Design the end jaw of a hand-tightened lamp clamp. It takes the grip from the work and passes it into a threaded rod. Datum: gripping plane and rod axis.

- **Work:** tube of 25 to 51 mm lying across the rod, at least 5 mm clear of it; also flat boards. A 1.5 mm rubber pad, glued on, forms the gripping face.
- **Rod:** 5/8-8 Acme, 15.875 mm over the crests, ending 23 mm behind the plane. The jaw must never unscrew; a 4 × 24 mm spring pin is available, and may cross the rod 12.75 mm behind the plane, parallel to the tube.
- **Opposite jaw:** same gripping face, but an 18 mm plain bore. When shut, its 20.64 mm guide sleeve reaches 9.3 mm behind the datum plane.
- **Load:** 1.5 kN at the tube, plus up to 20 Nm from a lamp on the rod.
- **Mass:** the whole clamp may weigh 0.75 kg, and the rod alone takes nearly half.
- **Surroundings:** rain, knocks in crates.
- **Quantity:** 8,000 a year, and 8,000 of the opposite jaw.

Mass rules out steel, and a solid jaw this thick would tend to be porous as a die casting. I forge it in 6061-T6, with one blank for both jaws, then drill, recess and thread this one in a single chucking and powder coat it with the bore plugged, as the thread has only 0.07 mm of slack along the rod, less than the coat would take. The pin hole comes last, drilled through jaw and rod together once they are screwed up; holes drilled apart could miss each other by 0.8 mm.

The V is centred 41.5 mm from the rod, which leaves 8.1 mm beside a 51 mm tube. More offset would only add bending. Flanks of 23° and a 33 mm mouth keep the V 7 mm deep, and a land on each side takes boards. The metal is solid behind the whole pad, and a gusset carries the load to a 27 mm boss.

A recess 21.1 mm across and 6.2 deep clears the sleeve by 0.4 mm at its end. Behind it, 12.3 mm of thread takes the load; locking compound and the cross pin stop rotation. Only 1 mm of metal separates the recess floor from the pin hole, so that corner needs a load test.

CAD program (CadQuery, mm):

```python
"""Fixed jaw."""

import cadquery as cq
from math import radians, tan

DRAFT = 1.5  # on the boss; the jaw is precision-forged
PITCH, FLANK = 3.175, 14.5
ROOT_W = 1.1
CREST_RISE = 0.03
BORE_D = 12.8
JAW_MAJOR_D = 16.2  # a close fit in the fixed jaw, which locking compound fills
JAW_L, JAW_W = 70, 52  # along and across the V
V_X = 41.5  # rod to the middle of the V
V_W, V_ANGLE = 33, 23  # mouth, and each flank to the lands
PAD_T = 1.5
PAD_BEND_R = 2
RIM_Z, RIDGE_Z, BACK_Z = 3.5, 17.3, 22  # the boss runs from the rim to the back
RIDGE_R, EDGE_R, BLEND_R, END_DRAFT = 2, 0.8, 0.6, 3
BOSS_R = 13.5
GUSSET_X, RIM_ROUND_X = 12.5, 9.5  # where the gusset leaves the boss, and where the round on the boss's rim ends
HEEL_X, TIP_X = V_X - JAW_W / 2, V_X + JAW_W / 2
V_DEPTH = V_W / 2 * tan(radians(V_ANGLE))
BOSS_H = BACK_Z - RIM_Z
RECESS_D, RECESS_L, RECESS_LEAD = 21.1, 6.2, 0.3  # for the opposite jaw's guide sleeve
SPRING_PIN_D = 4
PIN_Z = RIM_Z + BOSS_H / 2
END_OUT = 1
GRIP_Z = BACK_Z + END_OUT  # from the gripping plane, z = 0, to the rod's end
THREAD_START = GRIP_Z - PIN_Z - 4.25 * PITCH  # from the rod's end to the middle of its groove, on the rod's own +x; the cross pin goes in on a flank
ROD_ANGLE = -90
JAW_THREAD_START = (GRIP_Z - THREAD_START - PITCH * (180 - ROD_ANGLE) / 360) % PITCH + PITCH


def groove_turn(z, bottom_d, crest_d):
    """A turn of an Acme groove, outside or inside, that starts on +x at height z."""
    out = 1 if crest_d > bottom_d else -1
    bottom, crest = bottom_d / 2, crest_d / 2 + out * CREST_RISE
    mouth = ROOT_W / 2 + abs(crest - bottom) * tan(radians(FLANK))
    side = [(bottom, ROOT_W / 2), (crest, mouth), (crest, 0.48 * PITCH), (crest + out / 4, 0.48 * PITCH)]
    path = cq.Wire.makeHelix(PITCH, PITCH, bottom, center=cq.Vector(0, 0, z))
    section = [(r, z + w) for r, w in side] + [(r, z - w) for r, w in reversed(side)]
    return cq.Workplane("XZ").polyline(section).close().sweep(path, isFrenet=True)


def pyramid(base, apex):
    """A solid pyramid on a polygon."""
    outlines = [base] + [[a, b, apex] for a, b in zip(base, base[1:] + base[:1])]
    faces = [cq.Face.makeFromWires(cq.Wire.makePolygon(points, close=True)) for points in outlines]
    return cq.Solid.makeSolid(cq.Shell.makeShell(faces))


def jaw_body():
    """The outer form that both jaws share: trough, gusset and boss."""
    top_y = JAW_L / 2 - (BACK_Z - PAD_T) * tan(radians(END_DRAFT))
    ends = (
        cq.Workplane("YZ")
        .polyline([(-JAW_L / 2, PAD_T), (JAW_L / 2, PAD_T), (top_y, BACK_Z), (-top_y, BACK_Z)])
        .close()
        .extrude(TIP_X + 1)
    )
    trough = (
        cq.Workplane("XZ", origin=(0, JAW_L, 0))
        .polyline([(HEEL_X, PAD_T), (TIP_X, PAD_T), (TIP_X, RIM_Z), (V_X, RIDGE_Z), (HEEL_X, RIM_Z)])
        .close()
        .extrude(2 * JAW_L)
    )
    trough = trough.edges("|Y").edges(">X").edges(">Z").fillet(1.5 * EDGE_R)
    trough = trough.edges("|Y").edges(">Z").fillet(RIDGE_R).intersect(ends)
    trough = (
        trough.edges()
        .filter(lambda e: abs(e.Center().y) > JAW_L / 3 and e.Center().z > PAD_T + 0.1 and e.Center().x > HEEL_X + 1)
        .fillet(EDGE_R)
    )

    outline = [(GUSSET_X - 1, RIM_Z), (HEEL_X, PAD_T), (V_X, RIM_Z), (V_X, RIDGE_Z - 0.5), (GUSSET_X, BACK_Z - 0.3)]
    gusset = cq.Workplane("XZ", origin=(0, BOSS_R - 1, 0)).polyline(outline).close().extrude(2 * (BOSS_R - 1))
    for side in (-1, 1):
        base = [cq.Vector(x, side * (BOSS_R - 1), z) for x, z in outline]
        gusset = gusset.union(pyramid(base, cq.Vector(HEEL_X + EDGE_R, side * (JAW_L / 2 - 1), RIM_Z)))
    gusset = gusset.edges().filter(lambda e: e.BoundingBox().zmax > RIDGE_Z).fillet(EDGE_R)

    boss = (
        cq.Workplane("XY", origin=(0, 0, RIM_Z))
        .moveTo(0, BOSS_R)
        .threePointArc((-BOSS_R, 0), (0, -BOSS_R))
        .lineTo(HEEL_X - 0.5 - RIDGE_R, -BOSS_R)
        .tangentArcPoint((RIDGE_R, RIDGE_R))
        .lineTo(HEEL_X - 0.5, BOSS_R - RIDGE_R)
        .tangentArcPoint((-RIDGE_R, RIDGE_R))
        .close()
        .extrude(BOSS_H, taper=DRAFT)
    )
    boss = boss.faces(">Z").edges().fillet(EDGE_R)
    root = boss.intersect(
        cq.Workplane("YZ", origin=(RIM_ROUND_X, 0, 0)).rect(4 * BOSS_R, 3 * BACK_Z).extrude(HEEL_X)
    )
    boss = boss.faces("<Z").edges().fillet(EDGE_R).union(root)

    body = trough.union(gusset).union(boss)
    on_roof = body.edges().filter(lambda e: HEEL_X + 5 < e.Center().x < V_X - 5)
    body = on_roof.sort(lambda e: e.Length())[-2:].fillet(BLEND_R)  # gusset to trough
    on_boss = cq.selectors.BoxSelector((GUSSET_X - 1, -JAW_L, BACK_Z / 3), (GUSSET_X, JAW_L, 2 * BACK_Z / 3))
    return body.edges(on_boss).fillet(RIDGE_R)  # gusset to boss


def jaw_forging():
    """Either jaw before its bore. It is solid, and backs its pad all over."""
    vee = (
        cq.Workplane("XZ", origin=(0, JAW_L, 0))
        .polyline([(HEEL_X, 0), (TIP_X, 0), (TIP_X, PAD_T), (V_X + V_W / 2, PAD_T), (V_X, PAD_T + V_DEPTH),
                   (V_X - V_W / 2, PAD_T), (HEEL_X, PAD_T)])
        .close()
        .extrude(2 * JAW_L)
    )
    mouth = cq.selectors.BoxSelector((HEEL_X + 1, -1, PAD_T - 0.5), (TIP_X - 1, 1, PAD_T + 0.5))
    vee = vee.edges("|Y").edges(mouth).fillet(PAD_BEND_R)
    vee = vee.edges("|Y").edges(">Z").fillet(PAD_BEND_R + PAD_T)
    return jaw_body().cut(vee)


turn = groove_turn(JAW_THREAD_START, JAW_MAJOR_D, BORE_D)
bore = (
    cq.Workplane("XZ")
    .polyline([
        (0, RIM_Z),
        (RECESS_D / 2 + RECESS_LEAD, RIM_Z),
        (RECESS_D / 2, RIM_Z + RECESS_LEAD),
        (RECESS_D / 2, RIM_Z + RECESS_L),
        (BORE_D / 2, RIM_Z + RECESS_L),
        (BORE_D / 2, GRIP_Z),
        (0, GRIP_Z),
    ])
    .close()
    .revolve(360, (0, 0, 0), (0, 1, 0))
)
pin_hole = cq.Workplane("XZ", origin=(0, 1.5 * BOSS_R, PIN_Z)).circle(SPRING_PIN_D / 2).extrude(3 * BOSS_R)

jaw = jaw_forging().cut(bore).cut(pin_hole)
for k in range(int(BACK_Z / PITCH)):
    jaw = jaw.cut(turn.translate((0, 0, k * PITCH)), clean=False)

result = jaw
```
